A drone's arm hinges down for transport. Raised, it must be held up by a catch that snaps shut by itself, opens by thumb and can't be forced open by its load.

Datum: the catch's pivot, a 4 mm pin across the arm. A fixed 5 mm pin lies 21 mm inboard at the same height, in a fork slot that ends 30 mm inboard. The catch works in an 8.3 mm wide slot in the arm, whose floor is 4.7 mm below the pivot. Outboard of the slot the arm's top is 5 mm below the pivot. A spring, 5.5 mm outside and about 9 mm long when fitted, stands 10 mm outboard with its foot 5.7 mm below the pivot.

The arm weighs 0.75 kg, 383 mm from its hinge, which lies 40 mm below the fixed pin. At 3 g the catch holds about 210 N. We need 800 a year, for outdoor use.

The fixed pin must pull straight through the pivot, so the hook's face stands square to the line between them, with 0.1 mm of play. The load then has no lever to lift it. The hook reaches 1.5 mm below the pin's centre, and a 40° ramp on its nose lifts it over the pin as the arm rises.

The bar over the pin is 4.5 mm deep and 8 mm wide. Its centre is 4.75 mm above the pull: 210 N x 4.75 mm / 27 mm³ plus direct tension gives about 43 MPa. 7075-T6 carries that easily, and a 1.7 mm fillet eases the hook's root.

The tail runs 30 mm outboard as a thumb pad, with a 1 mm deep seat for the spring. Inboard, a heel meets the slot's floor when the arm hangs free, so the spring stays seated and the ramp stays level with the pin. The profile is milled from one side.

CAD program (CadQuery, mm):

```python
"""Latch. Drawn about its pivot. The hook's face is square to the line from pin to pivot, so the load can't lift it.
With the arm folded, the heel rests on the slot's floor: the spring stays seated, and the ramp level with the pin.
The ramp is flat enough to ride over the pin dry, up to a friction of 1."""

import math
import cadquery as cq


def tan(angle):
    return math.tan(math.radians(angle))


PIN_D = 5
PIN_U = 23
EAR_R = 7
LATCH_U = 44
LATCH_W = 8
LATCH_PIN = 4
LATCH_PIN_PLAY = 0.1
LATCH_TAIL, LATCH_HEEL, LATCH_BOSS, HOOK_DROP, HOOK_TIP, HOOK_RAMP, HOOK_PLAY, HOOK_ROOT = 30, 16, 4.3, 1.5, 1, 40, 0.1, 1.7
SPRING_U = 54
SPRING_SEAT_D = 6
SPRING_SINK = 1

pin, r = PIN_U - LATCH_U - HOOK_PLAY, PIN_D / 2
nose = pin - r - HOOK_TIP - (r + HOOK_DROP) / tan(HOOK_RAMP)

latch = (
    cq.Workplane("XZ")
    .moveTo(pin - r, -HOOK_DROP)
    .lineTo(pin - r, r)
    .lineTo(-LATCH_HEEL, r)
    .lineTo(-LATCH_HEEL, -LATCH_BOSS)
    .lineTo(0, -LATCH_BOSS)
    .tangentArcPoint((LATCH_BOSS, 0), relative=False)
    .tangentArcPoint((LATCH_BOSS + r, r), relative=False)
    .lineTo(LATCH_TAIL, r)
    .lineTo(LATCH_TAIL, EAR_R)
    .lineTo(nose, EAR_R)
    .lineTo(nose, r)
    .lineTo(pin - r - HOOK_TIP, -HOOK_DROP)
    .close()
    .moveTo(0, 0)
    .circle((LATCH_PIN + LATCH_PIN_PLAY) / 2)
    .extrude(LATCH_W / 2, both=True)
)
latch = latch.edges("|Y and >Z").fillet(2)
latch = (
    latch.edges("|Y")
    .edges(cq.selectors.BoxSelector((nose + 1, -1, r - 0.01), (-1, 1, r + 0.01)))
    .fillet(HOOK_ROOT)
)

spring_seat = (
    cq.Workplane("XY", origin=(SPRING_U - LATCH_U, 0, r))
    .circle(SPRING_SEAT_D / 2)
    .extrude(SPRING_SINK)
)

result = latch.cut(spring_seat)
```
